When a robot's shoulder or elbow overruns, a lug on the moving link strikes a polyurethane sleeve, 90 mm across, nominally 50 mm in the bore (49.3 mm before it is stretched over its core) and 54 mm long, and this pin is the core that holds the sleeve to the casting. The pin stands square on a machined face of iron at the shoulder and of aluminium at the elbow, where a bore may go 60 mm deep; the lug presses on the sleeve from 4 to 56 mm above that face, with up to 150 kN sideways at the shoulder and less at the elbow. Each robot has four, so 1,600 are needed a year, all alike.

The sleeve's bore sets the diameter at 50 mm, so strength has to come from the steel. The push is centred 30 mm above the face: 150,000 × 30 / 12,240 mm³ gives about 370 MPa in bending. I take 42CrMo4, quenched and tempered to 36 HRC, which carries that with a good margin.

The bore's mouth is the weaker spot: 150,000 / (50 × 55) × (4 + 6 × 30 / 55) gives about 400 MPa of edge pressure. The usual grades of ductile iron yield at 250 to 370 MPa, so the bore at the shoulder starts to dent at about 95 to 140 kN. The aluminium at the elbow yields at about 200 MPa, so its bore starts to dent at about 75 kN. After a hard overrun at either joint, the pin has to be checked for play, and the casting replaced if the pin is loose.

The shape is a plain cylinder without a shoulder or groove at the face, where the bending is greatest. It goes 55 mm into the casting and stands 58 mm out, so the sleeve is held over its full length with 2 mm free at each end. Both ends have a 1 mm chamfer to lead them in.

The pin is turned from bar and ground to 49.96 mm. The 0.04 mm of play in a 50 mm bore is for retaining compound, so no press force goes into the aluminium casting. Blackening protects the surface.

The model, in build123d:

```python
"""Stop pin. The shoulder's peak torque, the weight it carries and a run-on at full speed together give about 150 kN, which bend the pin with 370 MPa."""

from build123d import *

PLAY = 0.04  # of a slip fit
PIN_D = 50
PIN_OUT = 58
PIN_IN = 55


def pin_profile(stock=0):
    r = (PIN_D - PLAY) / 2
    return [(0, -PIN_IN), (r - 1, -PIN_IN), (r + stock, 1 + stock - PIN_IN), (r + stock, PIN_OUT - 1 - stock), (r - 1, PIN_OUT), (0, PIN_OUT)]


profile = pin_profile()
plane = Plane.XY

with BuildPart() as solid:
    with BuildSketch(Plane(plane.origin, x_dir=plane.x_dir, z_dir=-plane.y_dir)) as half:
        Polygon(*[p[:2] for p in profile], align=None)
        for r, z, size in (p for p in profile if len(p) == 3):
            fillet(half.vertices().sort_by_distance((r, z, 0))[0], size)
    revolve(axis=Axis(plane.origin, plane.z_dir))

result = solid.part.solid()
```
